- Job: keep dripping water out of the joint between a robot's deck and its removable rear panel.
- Datum: the middle one of three M4 screws, which lie in a level row at 0 and ±90 mm and pass through the joint.
- The deck's turned-down edge and the panel overlap from 8 mm below the screws to 7 mm above, and 134 mm to each side.
- The faces stand 2 mm apart. Screws at the panel's sides set this gap.
- The panel comes off whenever the batteries are changed; the seal must stay on the deck.
- 5 to 45 °C, damp air.
- Yearly need: ten.

Other screws hold the gap at 2 mm, so the seal must be soft enough to fill it without bowing the panel. Closed-cell foam 3 mm thick is squeezed by a third and takes up no water.

One strip of 268 x 14 mm covers the overlap up to the panel's top edge and ends flush with it at each side, so no foam sticks out to be torn as the panel goes on. A strip that stopped 2 mm short would leave an opening of 2 x 2 mm at each end, where water drips in. The strip can't close the corners beyond its ends, between the panel's top and the side walls: each is open by about 6.5 x 6.5 mm and needs a seal of its own. The deck's designer is asked for two blocks of the same foam, 15 mm wide, 13 mm high and 5 mm thick. Each sticks to the deck's edge where that runs on above the opening, level with the strip's top and butted against its end. Its lower outer corner is trimmed to the side wall's bend, and its foot presses 1 mm onto the panel's folded side. Until these blocks are fitted, water can drip in at the corners. Three 4.5 mm holes let the screws pass without winding up the foam. These screws thread into the deck's edge, with only foam between the faces: driven tight, they would bow the panel in and crush the strip. Turn them just until their heads touch the panel, and let medium thread lock hold them.

It is cut flat from self-adhesive sheet. The adhesive side goes to the deck's edge, so the strip stays there when the panel comes away.

CAD program (build123d, mm):

```python
"""Lid gasket."""

from build123d import *

LEFT = Vector(1, 0, 0)
UP = Vector(0, 0, 1)
CLEAR = {3: 3.4, 4: 4.5, 5: 5.5, 6: 6.6, 8: 9}  # clearance holes, ISO 273 medium
MEDIUM = 2
THICK = 3
GASKET = 3
BASE_W = 288
WALL_X = BASE_W / 2 - THICK
LID_Z = 350
LID_SCREW_X = (-90, 0, 90)
LID_SCREW_Z = 339


def at(point, way=UP, x_dir=None):
    """The place whose z axis points that way."""
    return Location(Plane(Vector(point), x_dir or (LEFT if abs(way.X) < 0.9 else UP), way))


def rounded(width, height, radius, middle=(0, 0)):
    with BuildSketch() as sketch:
        with Locations(middle):
            RectangleRounded(width, height, radius)
    return sketch.sketch


def along_z(sketch, start, end, mode=Mode.ADD):
    extrude(Plane.XY.offset(start) * sketch, end - start, dir=UP, mode=mode)


def pegs(d, length, points, way=UP, mode=Mode.ADD):
    with Locations(*(at(p, way) for p in points)):
        Cylinder(d / 2, length, align=(Align.CENTER, Align.CENTER, Align.MIN), mode=mode)


def holes(d, depth, points, way=UP):
    pegs(d, depth, points, way, Mode.SUBTRACT)


with BuildPart() as gasket:
    along_z(rounded(2 * (WALL_X - 2 * THICK - 1), 2 * (LID_Z - 2 * MEDIUM - LID_SCREW_Z), 1), 0, GASKET)  # flush with the overlap's ends
    holes(CLEAR[4], GASKET, [(x, 0) for x in LID_SCREW_X])

result = gasket.part
```
